Rear wall of a harvester head's frame and back of its saw box.

- Datum: head's centre plane y = 0; height z from the feed track's shafts.
- In front it joins side plates (y = ±150 to ±170, z = −100 to 365), a deck at z = 195 to 207, an oil tank up to z = 305, and two 12 mm guards from y = ±312.5, z = 150 to 215.
- Saw pivot (−390, −80): motor hub with a 110 mm spigot and four M10 screws on a 150 mm circle.
- The parked saw points 18° upward and reaches 983 mm from the pivot; the plate must back it.
- Saw cylinder's anchor at (−60, 230): 12.6 kN, 60 mm behind the plate.
- M18 × 1 switch at (−249, 15). Hoses pass near (−278, 92) in a grommet for an 80 mm hole.
- Stems up to 600 mm thick pass below, centred on y = 0, top at z = −175.
- Chips, oil, snow. Six a year.

One plate serves as frame end, tank wall and saw mounting, which saves joints between them. It is 20 mm S355, laser-cut, drilled and tapped.

The outline follows the parked saw: it runs out to y = 620 on the far side, where the tip lies at about y = 545. The lower edge rises toward the middle and keeps some 32 mm from a 600 mm stem.

The hub's hole is 110.4 mm, so the spigot enters a welded plate without force, and four M10 threads are cut straight into the plate. The thickness also gives the M18 × 1 switch 20 turns of thread. The cylinder's anchor brings 12.6 kN × 60 mm = 0.76 kNm into the plate just above the deck, which backs it up. All outside corners are rounded, by 15 to 60 mm.

CAD program (build123d, mm):

```python
"""Saw plate. X and Y are the head's y and z; Z runs forward, from the saw's side to the frame's."""

import math
from collections import namedtuple
from build123d import *

WELD_GAP = 0.4
Round = namedtuple("Round", "x y r")  # a circle that an outline wraps; a negative r is hollow
SAW_Y = -390
SAW_Z = -80
SAW_PARK = 18
SAW_PLATE_T = 20
SAW_BOX = [(-500, -210, 15), (-132, -170, 40), (-46, -115, 60), (190, -115, 60), (620, 130, 30), (620, 285, 40), (525, 370, 40), (-160, 370, 40), (-550, -10, 40)]
HUB_SPIGOT = 110
HUB_BOLTS = 150
SAW_HOSE_HOLE = (-278, 92)
GROMMET_D = 80
HOME_R, HOME_ANGLE = 170, 16  # the switch sees the parked arm's trailing edge, and loses it within 5 degrees of swing
HOME_D = 18


def polar(r, angle, centre=(0, 0)):
    return (centre[0] + r * math.cos(math.radians(angle)), centre[1] + r * math.sin(math.radians(angle)))


def heading(a, b):
    return math.degrees(math.atan2(b[1] - a[1], b[0] - a[0]))


def outline(*nodes):
    """A face through corners (x, y), rounded corners (x, y, radius) and Round circles; anticlockwise if it has circles."""
    wraps = [n.r if isinstance(n, Round) else 0 for n in nodes]
    ways = [heading(a, b) - math.degrees(math.asin((rb - ra) / math.dist(a[:2], b[:2])))
            for a, b, ra, rb in zip(nodes, nodes[1:] + nodes[:1], wraps, wraps[1:] + wraps[:1])]
    ends = []
    for k, node in enumerate(nodes):
        into, out = ways[k - 1], ways[k]
        if wraps[k]:
            ends.append((polar(wraps[k], into - 90, node), polar(wraps[k], out - 90, node)))
        else:
            back = node[2] * abs(math.tan(math.radians(out - into) / 2)) if len(node) > 2 else 0
            ends.append((polar(-back, into, node), polar(back, out, node)))
    edges = []
    for k, (start, end) in enumerate(ends):
        if math.dist(start, end) > 1e-6:
            edges.append(Edge.make_tangent_arc(start, polar(1, ways[k - 1]), end))
        if math.dist(end, following := ends[(k + 1) % len(ends)][0]) > 1e-6:
            edges.append(Edge.make_line(end, following))
    face = Face(Wire(edges))
    return face if face.normal_at().Z > 0 else -face


SAW_PIVOT = (SAW_Y, SAW_Z)
HOME_AT = polar(HOME_R, SAW_PARK + HOME_ANGLE, SAW_PIVOT)

with BuildPart() as part:
    extrude(outline(*SAW_BOX), SAW_PLATE_T)
    with Locations(SAW_PIVOT):
        Hole((HUB_SPIGOT + WELD_GAP) / 2)
        with PolarLocations(HUB_BOLTS / 2, 4):
            Hole(10 / 2)
    with Locations(HOME_AT):
        Hole(HOME_D / 2)
    with Locations(SAW_HOSE_HOLE):
        Hole(GROMMET_D / 2)

result = part.part
```
